Grippers bolt onto this part, the last one of a robot arm. It also houses the operator's controls. Heights count from the last turning seam.

- Tool face at 47 mm, to ISO 9409-1-50-4-M6: four M6 on Ø50 at 45°, 6 mm pin on Ø50 at 0°, spigot Ø63, recess Ø31.5.
- Below: an adapter with its face at 11.5 mm, pilot Ø57.94 up to 13.5 mm, six M4 threads on Ø67 from 30° that take 5.8 mm of screw, and a 3 mm dowel on Ø67 at 200°, 4 mm long. A Ø78 silicone ring seals against your lower face.
- Inside: a Ø56 board at 15.5 mm, with plugs and looped leads up to 33 mm.
- Two push buttons, at 0° and 120°, and a connector at 180°: M12 × 1, Ø13.5 shoulders, 12 mm deep behind them.

Worst load is 100 N·m of tilt. IP54. 800 a year. The flange must come off from the tool's side.

It is a cup: tool face at one end, room for board and leads at the other. I turn it from 6061-T6, which holds the fine fits of the ISO face.

The body is Ø78, level with the seal ring. The Ø58 bore centres on the adapter and runs to 34 mm, just above the leads. That leaves 13 mm up to the tool face. The M6 threads are 9 mm deep, and their drill points stop 1.5 mm short of the inside, so no mist gets in.

Six M4 × 30 screws pass through the 10 mm wall. At 100 N·m the worst pulls 100 / (3 × 0.0335) = 1 kN. Their heads are sunk below the shoulder at 40.5 mm, so a gripper can't foul them. The counterbores bite 1.7 mm into the Ø63 spigot at six places; the arcs between still centre the tool.

Buttons and connector sit on flat Ø14 seats at 26.5 mm, between the screws.

The part in CadQuery (millimetres):

```python
"""Tool flange. Its face is ISO 9409-1-50-4-M6."""

from math import radians, tan, cos, sin
import cadquery as cq

TOOL_OFFSET = 106
DRILL_POINT = 140
CLOCKING = 0.2  # room round a dowel's free end: the pilot centres, the dowel only clocks
LEAD, EDGE = 0.5, 0.3  # lead-in chamfer, broken edge
WRIST_FRONT = 59
TOOL_RIM, LIGHT_WIDTH, TOOL_D, TOOL_SHOULDER, TOOL_LENGTH = 7.5, 4, 78, 40.5, TOOL_OFFSET - WRIST_FRONT
ISO_SPIGOT, ISO_RECESS, ISO_DEPTH, ISO_CIRCLE, ISO_THREAD, ISO_PIN = 63, 31.5, 6, 50, 6, 6  # ISO 9409-1-50-4-M6
ISO_PITCH = 1
CORNERS = 45  # angle of the first M6 thread in the tool face
BOLT_CIRCLE, BOLT_COUNT, BOLT_LENGTH, BOLT_GRIP = 67, 6, 30, 5.8  # grip: how far a screw enters its thread
BOLT_CLEARANCE, BOLT_HEAD = 4.5, 7  # M4, ISO 4762
TOOL_DOWEL, TOOL_DOWEL_LENGTH, TOOL_DOWEL_ANGLE = 3, 8, 200
TOOL_BORE = 58
TOOL_FLOOR = 34
BUTTON_LEVEL, BUTTON_FACE, BUTTON_SEAT, BUTTON_THREAD = 26.5, 36.5, 14, 12
BUTTON_ANGLES, TOOL_SOCKET_ANGLE = (0, 120), 180  # the second button and the socket are at the back
TOOL_HUB = TOOL_RIM + LIGHT_WIDTH
TOOL_SCREW_SEAT = TOOL_HUB + BOLT_LENGTH - BOLT_GRIP


def level(z, way=1):
    """A face at height z that looks up or down."""
    return cq.Workplane(cq.Plane(origin=(0, 0, z), xDir=(1, 0, 0), normal=(0, 0, way)))


def radial(angle, radius, z):
    """A face that looks outward from the z axis."""
    x, y = cos(radians(angle)), sin(radians(angle))
    return cq.Workplane(cq.Plane(origin=(radius * x, radius * y, z), xDir=(0, 0, 1), normal=(x, y, 0)))


def drill(d, depth):
    """A blind hole that ends in the drill's point."""
    point = d / 2 / tan(radians(DRILL_POINT / 2))
    return (
        cq.Workplane("XZ")
        .polyline([(0, 0), (d / 2, 0), (d / 2, -depth), (0, -depth - point)])
        .close()
        .revolve(360, (0, 0, 0), (0, 1, 0))
        .val()
    )


# turned body
bore, outside = TOOL_BORE / 2, TOOL_D / 2
spigot, recess = (ISO_SPIGOT - 0.02) / 2, ISO_RECESS / 2
floor = TOOL_LENGTH - ISO_DEPTH
part = (
    cq.Workplane("XZ")
    .moveTo(0, TOOL_FLOOR)
    .lineTo(bore - 1, TOOL_FLOOR)
    .tangentArcPoint((bore, TOOL_FLOOR - 1), relative=False)
    .lineTo(bore, TOOL_HUB + LEAD)
    .lineTo(bore + LEAD, TOOL_HUB)
    .lineTo(outside - EDGE, TOOL_HUB)
    .lineTo(outside, TOOL_HUB + EDGE)
    .lineTo(outside, TOOL_SHOULDER - 1)
    .lineTo(outside - 1, TOOL_SHOULDER)
    .lineTo(spigot, TOOL_SHOULDER)
    .lineTo(spigot, TOOL_LENGTH - LEAD)
    .lineTo(spigot - LEAD, TOOL_LENGTH)
    .lineTo(recess + LEAD, TOOL_LENGTH)
    .lineTo(recess, TOOL_LENGTH - LEAD)
    .lineTo(recess, floor)
    .lineTo(0, floor)
    .close()
    .revolve(360, (0, 0, 0), (0, 1, 0))
)

# screws to the wrist, with their heads sunk in the face
first = 180 / BOLT_COUNT
heads = (
    level(TOOL_LENGTH)
    .polarArray(BOLT_CIRCLE / 2, first, 360, BOLT_COUNT)
    .circle((BOLT_HEAD + 0.5) / 2)
    .extrude(TOOL_SCREW_SEAT - TOOL_LENGTH)
)
shanks = (
    level(TOOL_SCREW_SEAT)
    .polarArray(BOLT_CIRCLE / 2, first, 360, BOLT_COUNT)
    .circle(BOLT_CLEARANCE / 2)
    .extrude(TOOL_HUB - TOOL_SCREW_SEAT)
)
part = part.cut(heads).cut(shanks)

# threads in the tool face: the drill goes ahead of the tap
tap_drill = drill(ISO_THREAD - ISO_PITCH, 9 + 1.6 * ISO_PITCH)
threads = level(TOOL_LENGTH).polarArray(ISO_CIRCLE / 2, CORNERS, 360, 4)
part = part.cut(threads.eachpoint(lambda loc: tap_drill.moved(loc), True))
part = part.cut(threads.circle(ISO_THREAD / 2).extrude(-9))

# reamed pin hole in the tool face
pin = level(TOOL_LENGTH).pushPoints([(ISO_CIRCLE / 2, 0)])
pin_drill = drill(ISO_PIN - 0.2, 7 + 0.6)
part = part.cut(pin.eachpoint(lambda loc: pin_drill.moved(loc), True))
part = part.cut(pin.circle(ISO_PIN / 2).extrude(-7))

# clocking hole in the back
dowel_drill = drill(TOOL_DOWEL + CLOCKING, TOOL_DOWEL_LENGTH / 2 + 1)
dowel = level(TOOL_HUB, -1).polarArray(BOLT_CIRCLE / 2, -TOOL_DOWEL_ANGLE, 360, 1)
part = part.cut(dowel.eachpoint(lambda loc: dowel_drill.moved(loc), True))

# buttons and socket in the sides
for angle in (*BUTTON_ANGLES, TOOL_SOCKET_ANGLE):
    side = radial(angle, BUTTON_FACE, BUTTON_LEVEL)
    part = part.cut(side.circle(BUTTON_SEAT / 2).extrude(3))
    part = part.cut(side.circle(BUTTON_THREAD / 2).extrude(-9))

result = part
```
